Above a robot's spline nut sits a ball screw nut on the same shaft. Design what holds the upper one. Origin: the shaft's axis on the forearm's deck, x forward.

The deck is open round the axis to Ø92, and behind it on toward the elbow, for the belt: 80 mm wide as far as x = -40, then widening to 92 mm at x = -70. It has M5 threads at (-46, ±47) and (38, ±38), and two Ø5 dowels at (-30, ±45) that stand up 10.5 mm. The nut's flanged bearing is Ø66 at its pilot, which reaches 11 mm below the flange; the Ø86 flange must lie 12 mm above the deck and is held by six M5 screws on Ø75. A belt wheel turns 1 mm below deck level, and a sheet stand rises at x = -55.

Both nuts must share one axis, also after the part has been off for a belt change. The lift pushes with 1,000 N at most, and with about 4 kN when it runs into its end stop. One per robot, 600 robots a year.

The flange's height fixes the thickness at 12 mm, so this is a plate with a precise hole, milled from 6061-T6. Bore, seat, dowel hole and dowel slot are cut in one set-up, because their positions to each other decide whether the two nuts line up.

The outline follows the four deck screws with 7.5 mm of edge round each. It laps the deck by at least 3 mm along both sides. In front it ends at x = 45.5, 0.5 mm inside the opening's edge, and rests on the corners beside that. Behind the bore a strip 20.5 mm wide bridges the open deck; with half of an end-stop hit at its middle it sees 2,000 × 85 / 4 / 492 = 86 MPa, a third of the alloy's yield. The plate ends at x = -53.5, short of the stand.

The bearing sits in a Ø66 H7 bore. Its six M5 threads run through the full 12 mm; when the lift drives the shaft down at its peak, each takes 1,000 / 6 = 170 N, little for that length of thread in aluminium. An end-stop hit presses the flange down on the plate instead.

The dowels bring the part back to the same place after service. One goes in a reamed hole, the other in a slot 1 mm longer than wide that points at the first, so a small error in spacing doesn't jam them.

The model, in build123d:

```python
"""Nut pedestal. Carries the ball screw nut above the spline nut"""

import math
from types import SimpleNamespace as Sizes
from build123d import *

LEAD_IN = 0.5  # chamfer on bores, spigots and shaft ends
SLIP = 0.03  # play that the slot's width gives its dowel
METRIC = {  # pitch, tap drill, clearance hole, cap head across, key
    3: (0.5, 2.5, 3.4, 5.5, 2.5), 4: (0.7, 3.3, 4.5, 7, 3), 5: (0.8, 4.2, 5.5, 8.5, 4), 6: (1, 5, 6.6, 10, 5), 8: (1.25, 6.8, 9, 13, 6)}
DOWEL_D = 5
DOWEL_DEEP = 9
DOWEL_MOUTH = 0.3
DOWEL_SLIDE = 1  # of a pair of dowels, one stands in a reamed hole and one in a slot that points at it and is so much longer than wide
DECK = 323
NUT_PILOT = 66
NUT_CIRCLE = 75
SCREW_NUT = Sizes(low=320, length=58, d=50, seat=335, circle=38, screw=6)
PEDESTAL_SCREWS = [(-46, -47), (38, -38), (38, 38), (-46, 47)]  # from the shaft's axis
PEDESTAL_DOWELS = [(-30, -45), (-30, 45)]
PEDESTAL_EDGE = 7.5
FLIP = Rot(180, 0, 0)


def bolt_circle(d, count, start=0.0, centre=(0, 0)):
    turns = [math.radians(start + 360 * k / count) for k in range(count)]
    return [(centre[0] + d / 2 * math.cos(a), centre[1] + d / 2 * math.sin(a)) for a in turns]


def above(z, points):
    """Places on a face that looks up."""
    return [Location((x, y, z)) for x, y in points]


def below(z, points):
    """Places on a face that looks down."""
    return [Location((x, y, z)) * FLIP for x, y in points]


def revolved(*profile):
    """A solid of revolution about z through these (radius, z) corners."""
    with BuildPart() as part:
        with BuildSketch(Plane.XZ):
            Polygon(*profile, align=None)
        revolve(axis=Axis.Z)
    return part.part


def point(d):
    """The length of a twist drill's point."""
    return d / 2 / math.tan(math.radians(59))


def sink(places, d, depth, over=0.0):
    """Flat-bottomed holes, which also clear what stands over their mouth."""
    with Locations(*places):
        add(revolved((0, over), (d / 2, over), (d / 2, -depth), (0, -depth)), mode=Mode.SUBTRACT)


def seat(places, d, depth):
    """H7 bores with a lead-in."""
    with Locations(*places):
        add(revolved((0, 0), (d / 2 + LEAD_IN, 0), (d / 2, -LEAD_IN), (d / 2, -depth), (0, -depth)), mode=Mode.SUBTRACT)


def dowel_holes(places, depth=DOWEL_DEEP):
    """Reamed H7 in a hole drilled 0.2 under."""
    r, core = DOWEL_D / 2, DOWEL_D - 0.2
    with Locations(*places):
        add(revolved((0, 0), (r + DOWEL_MOUTH, 0), (r, -DOWEL_MOUTH), (r, -depth), (core / 2, -depth), (core / 2, -depth - 1), (0, -depth - 1 - point(core))), mode=Mode.SUBTRACT)


def slot_plan(x, y, z, grow=0.0, turn=90):
    """A dowel's slot, turned so far from x."""
    wide = DOWEL_D + SLIP + 2 * grow
    with BuildSketch() as slot:
        SlotCenterToCenter(DOWEL_SLIDE, wide, rotation=turn)
    return Pos(x, y, z) * slot.face()


def dowel_slot(x, y, z, depth=DOWEL_DEEP):
    """In a face that looks down, with a lead-in."""
    add(lofted([slot_plan(x, y, z, DOWEL_MOUTH), slot_plan(x, y, z + DOWEL_MOUTH)]), mode=Mode.SUBTRACT)
    extrude(slot_plan(x, y, z), amount=depth, dir=(0, 0, 1), mode=Mode.SUBTRACT)


def lofted(faces, ruled=True):
    return Solid.make_loft([f.outer_wire() for f in faces], ruled)


def rounded(corners, z=0.0):
    """A level face through (x, y, radius) corners."""
    face = Face(Wire.make_polygon([(x, y, z) for x, y, _ in corners]))
    for x, y, r in corners:
        if r:
            face = face.fillet_2d(r, [face.vertices().sort_by_distance((x, y, z))[0]])
    return face


def nut_screws():
    return bolt_circle(NUT_CIRCLE, 6, 30)


def pedestal_plan():
    corners = rounded([(x, y, 0) for x, y in PEDESTAL_SCREWS])
    return Face(corners.outer_wire().offset_2d(PEDESTAL_EDGE))


thick = SCREW_NUT.seat - DECK
with BuildPart() as pedestal:
    extrude(pedestal_plan(), amount=thick, dir=(0, 0, 1))
    seat(above(thick, [(0, 0)]), NUT_PILOT, thick)
    sink(above(thick, nut_screws()), 5, thick)  # tapped M5
    sink(above(thick, PEDESTAL_SCREWS), METRIC[5][2], thick)
    dowel_holes(below(0, PEDESTAL_DOWELS[:1]), thick)
    dowel_slot(*PEDESTAL_DOWELS[1], 0, thick)

result = pedestal.part
```
